- Service access to an incubator's control board is through an opening in the steel rear cover. This part shuts the opening.
- The board carries 230 V. The closed opening must keep fingers out, and only a tool may open it (IEC 61010-1).
- Datum: the middle of the opening, seen from behind.
- Opening: 80 x 80 mm, in a flat wall.
- The cover has two M4 threads, at 50 mm above and 50 mm below the datum.
- Anything conductive that a user can touch here must be earthed through the cover.
- Laboratory air, no load but handling, rarely removed.
- Quantity: 2,000 a year, one per machine.

A flat plate does this job. I cut it by laser from 1 mm galvanised steel, brush the cut edges by hand to a 0.3 mm round and powder coat it.

It measures 99 x 122 mm with 5 mm corners. It laps the opening by 9.5 mm at each side, 15 mm above and 27 mm below, so no gap leads to the board.

Two M4 screws on the centre line hold it, in 4.5 mm holes that allow 0.25 mm all round. Being screws, they meet the demand for a tool.

Steel has to be earthed here. Toothed washers under the screw heads bite through any paint into the plate. The screws then connect it to the cover, and no separate wire is needed that someone could forget to refit.

CAD program (OpenSCAD, mm):

```openscad
// Hatch. The origin is the middle of the plate's inner face, 6 mm below the middle of the opening.
// Seen from behind the machine, x points right, y up and z toward the viewer.

$fn = 96;

T = 1;
HATCH = [99, 122];
HATCH_SCREWS = [56, -44];
eps = 0.01;

module rounded_rectangle(size, r) {
    offset(r)
        square([size.x - 2 * r, size.y - 2 * r], center = true);
}

difference() {
    linear_extrude(T)
        rounded_rectangle(HATCH, 5);

    for (v = HATCH_SCREWS)
        translate([0, v, -eps])
            cylinder(d = 4.5, h = T + 2 * eps);
}
```
